Users must be able to read the type and ratings of a small air cylinder after it is built into a machine. The label goes on the face with the air ports. Positions are from the front end and from that face's centre line.

- Surface: flat, matt anodised aluminium, 48 mm long; the flat starts 10.2 mm left of the centre line.
- Ports: two, both 6 mm to the right, at 6.5 and 41 mm from the front. Each has a countersink 5.5 mm across, and fittings up to 7.5 mm across seat around it.
- Conditions: 0 to 60 °C, grease and handling.
- Height above the face: 0.5 mm at most.
- Quantity: 5,000 a year.

Polyester film withstands grease and handling, and its adhesive backing needs no holes in a pressure-tight body. At 0.1 mm it hardly adds to the height.

The piece is the blank for the print, a 30 × 12 mm rectangle cut on a steel-rule die. Placed with its middle 3.5 mm left of the centre line and 23.75 mm from the front, it covers 9.5 mm left to 2.5 mm right. That keeps it on the flat and at least 1.8 mm from the ports' countersinks.

Lengthwise it runs from 8.75 to 38.75 mm, midway between the ports. With its middle at 25 mm, the rear port would be the tight spot: the label's nearest point would lie 3.9 mm from the port's centre, and a 7.5 mm fitting would seat on bare metal with less than 0.2 mm to spare. That is too little: a label placed by hand can stray 0.5 mm each way, which would put its corner almost 0.5 mm under the fitting, where it can cause a leak. Midway, fittings at both ports have 0.8 mm to spare, and still 0.1 mm when the label strays that far. The corners are rounded to 1 mm, which helps there and gives fingers and rags less to lift. The model has only the label itself, so a comment in the program gives its place on the cylinder.

CAD program (CadQuery, mm):

```python
"""Label. Self-adhesive type label, lying on z = 0."""

import cadquery as cq

# Stuck on the port face with its middle 3.5 mm left of the centre line and 23.75 mm from the front, midway between the ports
LABEL_L, LABEL_W, LABEL_R, LABEL_T = 30, 12, 1, 0.1

label = (
    cq.Workplane("XY")
    .rect(LABEL_W, LABEL_L)
    .extrude(LABEL_T)
    .edges("|Z")
    .fillet(LABEL_R)
)

result = label
```
